Each end of a robot's two balancing springs needs a fitting that joins the spring to a pin. That makes four per robot and 1,200 a year.

The pin is 14 mm thick and runs in a bronze bush, 18 mm outside and 14 mm long, which is pressed into the fitting. Shoulder and washer on the pin are 14.4 mm apart. The spring is wound from 6 mm wire, 46 mm outside and 34 mm inside. Its end turns in to a hook that crosses the spring's axis, and its coils begin 36 mm from the pin's centre.

The pull reaches about 630 N at the ends of the arm's travel and changes with every stroke, while the fitting swings on the pin. The spring must stay in line with the fitting and must not rattle.

Pull, swing and alignment meet in one small piece that is mostly round, so I turn it from S355 and mill the rest.

A plug 34 mm long fills the coil and keeps the spring straight. A round right-hand screw groove runs along it, 33.5 mm across at the root, 38 mm at the crest, 3.2 mm in radius and 7 mm in pitch. It ends at a 42 mm collar, 36 mm from the pin, where the coils begin.

The plug has a groove because it can't catch the hook. The hook already crosses the coil's mouth, and with a cross hole at the collar, the 30 mm of steel from there to the plug's end would stop against it. A plain 34 mm plug would also have no play in the 34 mm coil for tolerance and paint; the groove's root leaves 0.5 mm.

So I ask the spring's designer for a right-hand spring without hooks, which screws on up to the collar. It keeps its 45 working coils between the two plugs and needs 4.5 more on each, 54 in all; a whole number lets the bores at both ends lie parallel. With the spring's free length kept at 354 mm, its coils are wound (354 - 2 × 34) / 45 = 6.4 mm apart. The groove spreads them to 7 mm, so they grip it and don't rattle. Even if one coil took the whole pull, it would bear on 226 mm² of the crest: 630 / 226 = 2.8 MPa.

Toward the pin, flats bring the body down to 14 mm, which leaves 0.4 mm of play between shoulder and washer. The 18 mm bore for the bush sits in a 30 mm wide eye. There about 150 mm² of steel remains beside the bore and carries about 4 MPa, so wear in the bush will decide its life. Paint protects the outside.

CAD program (build123d, mm):

```python
"""Spring eye."""

import math
from build123d import *

LEAD = 0.5
SPRING_D = 46
SPRING_WIRE = 6
EYE_REACH = 36
EYE_W = 14
EYE_BORE = 18


CUT = Mode.SUBTRACT
PLANES = {"x": Plane.YZ, "y": Plane.XZ, "z": Plane.XY}


def spot(axis, at, level):
    return {"x": (level, *at), "y": (at[0], level, at[1]), "z": (*at, level)}[axis]


def normal(face):
    return spot(face[1], (0, 0), 1 if face[0] == "+" else -1)


def seat(face, level=0, at=(0, 0)):
    """The place on a face, with z pointing out of it."""
    return Location(Plane(spot(face[1], at, level), (0, 1, 0) if face[1] == "x" else (1, 0, 0), normal(face)))


def outline(*points):
    """A polygon; a third number rounds its corner."""
    runs = []
    for before, here, after in zip(points[-1:] + points[:-1], points, points[1:] + points[:1]):
        p = Vector(here[:2])
        u, v = (Vector(before[:2]) - p).normalized(), (Vector(after[:2]) - p).normalized()
        if len(here) > 2 and here[2]:
            half = math.acos(u.dot(v)) / 2
            runs.append([p + u * here[2] / math.tan(half), p + (u + v).normalized() * here[2] * (1 / math.sin(half) - 1), p + v * here[2] / math.tan(half)])
        else:
            runs.append([p])
    return closed(runs)


def closed(runs):
    """The face inside points and three-point arcs, which straight lines join."""
    edges = []
    for run, following in zip(runs, runs[1:] + runs[:1]):
        if len(run) == 3:
            edges.append(Edge.make_three_point_arc(*run))
        if (Vector(run[-1]) - Vector(following[0])).length > 1e-6:
            edges.append(Edge.make_line(run[-1], following[0]))
    return Face(Wire(edges))


def disc(d, at=(0, 0)):
    return Face(Wire.make_circle(d / 2, Plane((*at, 0))))


def span(u0, u1, v0, v1, r=0):
    return outline((u0, v0, r), (u1, v0, r), (u1, v1, r), (u0, v1, r))


def pad(sketch, axis, a, b, mode=Mode.ADD):
    """Extrudes a sketch, or several, from level a to level b."""
    faces = sketch if isinstance(sketch, list) else [sketch]
    add([extrude(Pos(spot(axis, (0, 0), a)) * (PLANES[axis] * f), abs(b - a), spot(axis, (0, 0), math.copysign(1, b - a)), mode=Mode.PRIVATE) for f in faces], mode=mode)


def revolved(profile):
    """A solid of revolution from corners (diameter, level); a third number chamfers the corner, or rounds it if negative."""
    given, points = [(p[0] / 2, *p[1:]) for p in profile], []
    for before, here, after in zip(given[-1:] + given[:-1], given, given[1:] + given[:1]):
        if len(here) > 2 and here[2] > 0:
            points += [tuple(Vector(here[:2]) + (Vector(q[:2]) - Vector(here[:2])).normalized() * here[2])[:2] for q in (before, after)]
        else:
            points.append((*here[:2], -here[2] if len(here) > 2 else 0))
    return Solid.revolve(Plane.XZ * outline(*points), 360, Axis.Z)


def turn(*profile, axis="z", at=(0, 0), mode=Mode.ADD):
    add(seat("+" + axis, 0, at) * revolved(profile), mode=mode)


def bore(face, level, points, *steps, lead=0, above=0):
    """Stepped holes from a face: each step is (diameter, depth). lead chamfers the mouth; above clears what stands over it."""
    d = steps[0][0]
    profile = [(0, above), (d + 2 * lead, above)] + [(d + 2 * lead, 0)] * bool(lead and above) + [(d, -lead)] * bool(lead)
    for (d, depth), (following, _) in zip(steps, [*steps[1:], (0, 0)]):
        profile += [(d, -depth), (following, -depth)]
    add([seat(face, level, p) * revolved(profile) for p in points], mode=CUT)


AXIS = [(0, 0)]

# The screw groove for the spring's coils; its root has play for winding tolerance and paint
root, crest, groove_r, pitch = SPRING_D - 2 * SPRING_WIRE - 0.5, 38, SPRING_WIRE / 2 + 0.2, SPRING_WIRE + 1
middle, start = root / 2 + groove_r, EYE_REACH + groove_r + 0.1  # it stops just clear of the collar
with BuildPart() as eye:
    turn((0, -15), (30, -15, 5), (30, EYE_REACH - 6), (42, EYE_REACH - 6, 1), (42, EYE_REACH), (crest, EYE_REACH), (crest, EYE_REACH + 34, 3), (0, EYE_REACH + 34))
    pad([span(EYE_W / 2, 30, -20, 27), span(-30, -EYE_W / 2, -20, 27)], "x", -30, 30, CUT)
    helix = Edge.make_helix(pitch, 5 * pitch, middle, (0, 0, start))  # right-hand, and out past the plug's end
    add(Rot(0, 0, 90) * Solid.sweep(Plane.XZ * disc(2 * groove_r, (middle, start)), helix, is_frenet=True), mode=CUT)
    bore("+y", EYE_W / 2, AXIS, (EYE_BORE, EYE_W), lead=LEAD)

result = eye.part
```
